This part carries a drain bowl above an oil tank and leads its oil down into the tank. It slides through a clamp bush, 45 mm long with a 33.7 mm bore, whose O-ring (33.5 × 2.5 mm) must hold vacuum. Heights are from the bush's lower face. The bowl's valve has a G1 female thread 16 mm deep, and the thread's bottom stands 444 mm up when the bowl is down and 850 mm up when it is raised. With the bowl down, a stop ring brazed on this part (38 mm outside, 34 mm bore, 10 mm long) rests on the bush's top, 45 mm up. At that top position, with the bowl raised, a 5 × 40 mm cross pin must stop against the bush; below the bush there is a 42 mm bore. With the bowl raised, 125 N can push sideways 1,116 mm up. Oil reaches 80 °C, and hands and rags touch the surface daily. Yearly need: 3,000.

Seal and clamp both act on the outside, so its size and finish come first. I take cold-drawn precision steel tube, 33.7 mm outside and 28.5 mm inside, then polish it and plate it with chrome. The stop ring is brazed on before plating, because the heat would spoil the chrome. Drawn tube keeps its size without turning the whole length.

Raised, it bends most at the top of the bush: 125 N × 1,071 mm / 1,835 mm³ = 73 MPa. The G1 thread at the upper end leaves only 0.9 mm of wall at its root, but the lever is shorter there: 35.3 N m / 590 mm³ = 60 MPa.

The length is 865 mm: 850 mm to the valve, plus 15 mm for the pin and the metal below it. The 5 mm cross hole is 12.5 mm from the foot, so the pin meets the bush at full height and in use the hole never reaches the O-ring. The foot tapers by 1 mm per side over 3 mm, because bush and O-ring go on from that end. On its way the O-ring crosses the cross hole, where sharp edges could nick it: at both ends of the hole they are rounded by 0.5 mm before the tube is polished.

CAD program (FreeCAD, mm):

```python
"""Riser.

z = 0 is its foot, 421 mm below the bush's lower face with the bowl down and 15 mm below it with the bowl raised.
RISER_NECK_Z, RISER_FOOT, RISER_TOP and STOP_Z are heights above the ground, with the bowl down.
"""

import FreeCAD as App
import Part
from FreeCAD import Vector

G1 = (33.249, 2.309, 30.75)
RISER_NECK_Z = 700
RISER_D, RISER_BORE, RISER_FOOT, RISER_TOP, RISER_STROKE = 33.7, 28.5, 241, 1106, 406  # cold-drawn precision tube to EN 10305-2, within 0.1 on the outside
STOP_PIN = (5, 40)
STOP_EDGE = 0.5  # rounds the edges of the pin's hole, which the O-ring crosses when the bush goes on
BUSH_L = 38  # the part of the 45 mm bush that lies below the top of the tank's neck, at RISER_NECK_Z

RISER_L, STOP_Z = RISER_TOP - RISER_FOOT, RISER_NECK_Z - BUSH_L - RISER_STROKE - STOP_PIN[0] / 2

r, bore, end = RISER_D / 2, RISER_BORE / 2, G1[0] / 2
profile = [(bore, 0), (r - 1, 0), (r, 3), (r, RISER_L - 22), (end, RISER_L - 21), (end, RISER_L - 1.5), (end - 1.5, RISER_L), (bore, RISER_L)]
points = [Vector(0, y, z) for y, z in profile]  # in the YZ plane, so that the seam of the revolved faces stays clear of the hole
# the bush and its O-ring go on over the cone at its foot
riser = Part.Face(Part.makePolygon(points + points[:1])).revolve(Vector(0, 0, 0), Vector(0, 0, 1), 360)
stop_hole = Part.makeCylinder(STOP_PIN[0] / 2, RISER_D + 2, Vector(-r - 1, 0, STOP_Z - RISER_FOOT), Vector(1, 0, 0))

riser = riser.cut(stop_hole)
edges = sorted(riser.Edges, key=lambda e: e.CenterOfMass.x)
result = riser.makeFillet(STOP_EDGE, [edges[0], edges[-1]])  # the hole's outer edge at each end
Part.show(result)
```
